Each router carries its ratings and warnings at three places: on the rear foot, on the back of the moving beam and on a sheet-metal end cover. All three are flat painted steel faces with at least 150 x 150 mm free. The text must stay readable for the machine's life in wood dust and under wiping with solvent, and the edges must not catch a sleeve. The beam accelerates hard, so nothing may rattle. 180 pieces are made a year.

A printed film would lose its text to solvent and rubbing. I choose 6061 aluminium with a dark grey anodised face, because markings in that layer wear with the metal and not before it.

All three places get the same 130 mm square, which fits the 150 free and needs only one blank. At 1 mm thick it stays flat and its edge hardly stands out.

I leave out screw holes. The plate is bonded over its whole back, so it cannot buzz on the beam, and the thin end cover needs no drilling. The corners have a 5 mm radius, so they neither catch nor start to peel. The blank is laser cut.

The model, in CadQuery:

```python
"""Data plate."""

import cadquery as cq

DATA_PLATE = 130

result = (
    cq.Workplane("XY")
    .rect(DATA_PLATE, DATA_PLATE)
    .extrude(1)
    .edges("|Z")
    .fillet(5)
)
```
